Front half of a robot's belly cover, split at the column's axis, two a year. Datum is the shoulder plate's underside, on that axis.

The plate has 4.5 mm holes 46 mm to each side, 100 mm ahead. A 66 mm square speaker hangs below it, centred 64 mm ahead. 

It carries half a light band, a ring 252 mm across and 3 mm thick, bonded by its upper edge 80 mm down. On each flank of the band sits a 56 mm pod, centred 131 mm down. Hide the bonded edge.

A chest cover comes down outside yours to 31 mm. Its inside is 134.5 mm to each side and 136.5 mm ahead. Its front has a 46 mm wide notch that ends 2 mm down. Fill it flush, and put a 9.7 mm microphone there, 17 mm down.

It goes on from the front; expect knocks.

One piece has to hang a light band, fill a notch and follow a curved body. At two a year I sinter it in PA12, with a 2.5 mm wall.

At the top the shell reaches 133 mm to each side and 135 mm ahead, which leaves 1.5 mm inside the chest cover. A 3 mm ledge runs round inside, 80 mm down, and the band is bonded under it. The wall carries on below as a lip that hides the joint. It hangs 136 mm down in front and rises to 99 mm at the flanks, just above the pods.

Two lugs, 16 mm wide and 11 mm deep, run from the wall to under the plate's holes. They clear the speaker by 5 mm. Each takes an M4 insert for a screw from above.

In front, a tongue stands 4 mm proud to come level with the chest. A 10.1 mm hole through it takes the microphone.

The part in CadQuery (millimetres):

```python
"""Belly front, drawn where it stands in the robot: x to the robot's left, y to its rear, z up from the floor.

The brief's datum, on the column's axis at the shoulder plate's underside, is at (0, -24, 820.87).
"""

import math
import cadquery as cq

plate = 4.76
heavy = 6.35
insert_length = {3: 6, 4: 6}
chassis_z = 135  # underside
chassis_top = chassis_z + heavy
short_post = 200
long_post = 270
deck_z = chassis_top + short_post
deck_top = deck_z + plate
waist_z = deck_top + long_post
waist_top = waist_z + plate
shoulder_plate_z = waist_top + short_post
waist_y = -24
seam = 0.6
torso_wall = 2.5
skirt_wall = 2
bond_line = 0.1
skirt_top = waist_top + skirt_wall
band_d = 252
band_height = 117
band_gap = 1
belly_rows = [(680, 130, -154, 106, waist_y, 2, 2), (725, 132, -157, 108, waist_y, 2.05, 2.05), (780, 133, -159, 108, -22, 2.2, 2.2),
              (shoulder_plate_z, 133, -159, 108, -20, 2.2, 2.2)]
belly_edge = [(-170, 682), (-110, 698), (-24, 722), (120, 730)]
belly_front_screws = [(-46, -124), (46, -124)]
chest_rows = [(790, 137, -163, 112, -22, 2.2, 2.2), (825, 137, -163, 112, -20, 2.2, 2.2), (860, 134, -156, 110, -16, 2.2, 2.2),
              (895, 123, -136, 103, -10, 2.2, 2.2),
              (925, 104, -108, 90, -5, 2.1, 2.1), (944, 82, -83, 76, -2, 2, 2), (955, 61, -61, 61, 0, 2, 2)]
notch_width, notch_top, microphone_z, microphone_d = 46, 819, 804, 9.7


def both_sides(half):
    """A whole outline from its left half."""
    return [*half, *((-x, y) for x, y in reversed(half))]


def blend(rows, h):
    """The row at height h, on a smooth curve through the rows."""
    def slope(i):
        a, b, c = rows[max(i - 1, 0)], rows[i], rows[min(i + 1, len(rows) - 1)]
        p, q = b[0] - a[0], c[0] - b[0]
        return [((v - u) * q / p + (w - v) * p / q if p and q else w - u) / (p + q) for u, v, w in zip(a, b, c)]

    k = min(max(sum(r[0] <= h for r in rows) - 1, 0), len(rows) - 2)
    span = rows[k + 1][0] - rows[k][0]
    t = (h - rows[k][0]) / span
    return [(1 + 2 * t) * (1 - t) ** 2 * a + t * (1 - t) ** 2 * span * p + t * t * (3 - 2 * t) * b + t * t * (t - 1) * span * q
            for a, b, p, q in zip(rows[k], rows[k + 1], slope(k), slope(k + 1))]


def on_rows(rows):
    """A surface through rows: its point at a height and a turn from the rear."""
    def point(turn, h):
        z, half, front, back, widest, full_front, full_back = blend(rows, h)
        c, s = -math.sin(turn), math.cos(turn)
        n, depth = (full_front, widest - front) if s < 0 else (full_back, back - widest)
        r = (abs(c) ** n + abs(s) ** n) ** (-1 / n)
        return cq.Vector(half * c * r, widest + depth * s * r, z)
    return point


def normal(surface, turn, h):
    return (surface(turn + 1e-3, h) - surface(turn - 1e-3, h)).cross(surface(turn, h + 1e-4) - surface(turn, h - 1e-4)).normalized()


def under(surface, turn, h, depth):
    return surface(turn, h) - normal(surface, turn, h) * depth if depth else surface(turn, h)


def turns(count=32):
    return [2 * math.pi * k / count for k in range(count)]


def ring(points):
    """A smooth closed outline, in a left and a right half."""
    n = len(points) // 2
    way = lambda k: ((points[k + 1] - points[k - 1]) * 8 - (points[k + 2] - points[k - 2])) * (1 / 12)
    return cq.Wire.assembleEdges([
        cq.Edge.makeSpline(half, tangents=[way(a), way(b)], parameters=list(range(n + 1)), scale=False)
        for half, a, b in ((points[:n + 1], 0, n), (points[n:] + points[:1], n, 0))])


def lofted(surface, heights, depth=0):
    """The solid inside a surface, or depth under it, with flat ends."""
    def at_end(turn, end):
        off = lambda v: under(surface, turn, v, depth).z - end
        h = end
        for _ in range(6):
            h -= off(h) * 1e-4 / (off(h + 1e-4) - off(h))
        return under(surface, turn, h, depth)

    return cq.Solid.makeLoft([
        ring([at_end(t, h) if depth and h in (heights[0], heights[-1]) else under(surface, t, h, depth) for t in turns()])
        for h in heights])


def steps(low, high, count):
    """Heights of a loft's sections."""
    return [high - (high - low) * (1 - k / (count - 1)) for k in range(count)]


def shell(rows, wall, depth=0, count=7):
    """A wall of even thickness under a surface, open at both ends."""
    surface, heights = on_rows(rows), steps(rows[0][0], rows[-1][0], count)
    return cq.Workplane(obj=lofted(surface, heights, depth)).cut(cq.Workplane(obj=lofted(surface, heights, depth + wall)))


def level(rows, z, depth):
    """The flat outline of a body at height z, depth inside its skin."""
    return ring([cq.Vector(p.x, p.y, z) for p in (under(on_rows(rows), t, z, depth) for t in turns())])


def belly():
    ledge = skirt_top + band_gap + band_height + bond_line
    opening = cq.Wire.makeCircle(band_d / 2 - 6, cq.Vector(0, waist_y, ledge), cq.Vector(0, 0, 1))
    shelf = cq.Solid.extrudeLinear(level(belly_rows, ledge, torso_wall / 2), [opening], cq.Vector(0, 0, 3))  # the light band is bonded here
    below = (
        cq.Workplane("YZ")
        .spline(belly_edge)
        .lineTo(belly_edge[-1][0], 660)
        .lineTo(belly_edge[0][0], 660)
        .close()
        .extrude(200, both=True)
    )
    return shell(belly_rows, torso_wall).union(cq.Workplane(obj=shelf)).cut(below)


def belly_front(screws):
    front = (
        cq.Workplane("XY")
        .box(1200, 400, 1400, centered=(True, False, False))
        .translate((0, waist_y - seam / 2 - 400, 0))
    )
    inside = cq.Solid.extrudeLinear(level(belly_rows, shoulder_plate_z, torso_wall / 2), [], cq.Vector(0, 0, -20))
    bosses = (
        cq.Workplane("XY", origin=(0, 0, shoulder_plate_z - 11))
        .pushPoints([(x, y - 22) for x, y in screws])
        .box(16, 60, 11, centered=(True, True, False))
        .intersect(cq.Workplane(obj=inside))
    )
    insert_holes = (
        cq.Workplane("XY", origin=(0, 0, shoulder_plate_z))
        .pushPoints(screws)
        .circle((4 + 1) / 2)
        .extrude(-(insert_length[4] + 3))
    )
    return belly().intersect(front).union(bosses).cut(insert_holes)


def notch(gap, low):
    half = notch_width / 2 - gap
    return (
        cq.Workplane("XZ", origin=(0, -100, 0))
        .polyline(both_sides([(half + 1, low), (half - 1, notch_top - gap)]))
        .close()
        .extrude(100)
        .edges("|Y")
        .fillet(5)
    )


# the tongue that fills the chest's notch
tongue = shell(belly_rows, 5, -4).intersect(notch(seam, chest_rows[0][0] - 4))

microphone_hole = (
    cq.Workplane("XZ", origin=(0, chest_rows[0][2] - 1, microphone_z))
    .circle((microphone_d + 0.4) / 2)
    .extrude(-12)
)

result = belly_front(belly_front_screws).union(tongue).cut(microphone_hole)
```
